A servo motor travels to its buyer with a bare ground shaft end, 14 mm in diameter and 30 mm long, which knocks and damp hands would spoil. The cover for it pushes on by hand against a 17 mm shoulder at the shaft's root, stays on through transport, comes off without tools before coupling and must not scratch the k6 surface. Around the root it has a free recess of 54 mm diameter; 5,000 are needed a year, and each is thrown away or returned after one use.

It has to stretch, grip and cost next to nothing, so it is a thin LDPE moulding, drawn off a single core. Walls are 0.9 to 1 mm.

The bore tapers from 14.54 mm at the mouth to 13.78 mm at the tip. It slides on freely for some 21 mm and grips over the last 9 mm, and the same taper frees it from the core. The end is closed by 1 mm.

A rim 23 mm across and 1 mm thick covers the shaft's shoulder and gives fingernails an edge to pull. A ridge 6 mm wide runs along one side; it is hollow, which keeps the wall even and avoids sink marks and slow cooling.

The model, in FreeCAD:

```python
"""Shaft cap."""

import math
import FreeCAD as App
import Part
from FreeCAD import Vector

SHAFT_END_D, SHAFT_END = 14, 30
CAP_WALL, CAP_RIM_D, CAP_RIDGE_W, CAP_RIDGE_TOP, CAP_RIDGE_LENGTH = 0.9, 23, 6, 10.3, 27.5


def outline(corners, z=0):
    """A closed wire from its corners, (x, y) or (x, y, radius)."""
    points, ends = [Vector(p[0], p[1], z) for p in corners], []
    for k, (corner, here) in enumerate(zip(corners, points)):
        if len(corner) < 3:
            ends.append((here, None, here))
            continue
        back, on = (points[k - 1] - here).normalize(), (points[(k + 1) % len(points)] - here).normalize()
        radius, half = corner[2], back.getAngle(on) / 2
        run, rise = radius / math.tan(half), radius / math.sin(half) - radius
        ends.append((here + back * run, here + (back + on).normalize() * rise, here + on * run))
    edges = []
    for (start, middle, end), following in zip(ends, ends[1:] + ends[:1]):
        if middle is not None:
            edges.append(Part.Arc(start, middle, end).toShape())
        edges.append(Part.LineSegment(end, following[0]).toShape())
    return Part.Wire(edges)


def panel(x, y, width, length, radius, z=0):
    """A rectangle with round corners about (x, y)."""
    return outline([(x + a * width / 2, y + b * length / 2, radius) for a, b in ((1, -1), (1, 1), (-1, 1), (-1, -1))], z)


def drafted(x, y, width, length, radius, height, angle):
    """A panel raised and narrowing by the angle."""
    inset = height * math.tan(math.radians(angle))
    foot = panel(x, y, width, length, radius)
    head = panel(x, y, width - 2 * inset, length - 2 * inset, radius - inset, height)
    return Part.makeLoft([foot, head], True, True)


def spun(profile):
    """A solid of revolution about z from (radius, z) corners."""
    face = Part.Face(outline(profile)).rotated(Vector(0, 0, 0), Vector(1, 0, 0), 90)
    return face.revolve(Vector(0, 0, 0), Vector(0, 0, 1), 360)


def cap_room():
    """The inside of the shaft cap: it narrows until it grips the shaft's tip, and runs up into the ridge as a slot 4.2 wide at the mouth."""
    r = SHAFT_END_D / 2
    room = spun([(0, 0), (r + 0.27, 0), (r - 0.11, SHAFT_END), (0, SHAFT_END)])
    slot = drafted(0, (CAP_RIDGE_TOP - CAP_WALL) / 2 + 2, CAP_RIDGE_W - 2 * CAP_WALL, CAP_RIDGE_TOP - CAP_WALL - 4, 0.5, CAP_RIDGE_LENGTH - CAP_WALL, 0.6)
    return room.fuse(slot).removeSplitter()


r, top = SHAFT_END_D / 2 + CAP_WALL, SHAFT_END + 1
cap = spun([(0, 0), (CAP_RIM_D / 2, 0), (CAP_RIM_D / 2 - 0.05, 1, 0.4), (r + 0.35, 1, 0.6), (r, top, 1.2), (0, top)])
ridge = drafted(0, CAP_RIDGE_TOP / 2 + 2, CAP_RIDGE_W, CAP_RIDGE_TOP - 4, 1, CAP_RIDGE_LENGTH, 0.6)
cap = cap.fuse(ridge).removeSplitter()
cap = cap.cut(cap_room()).removeSplitter()

result = cap
Part.show(result)
```
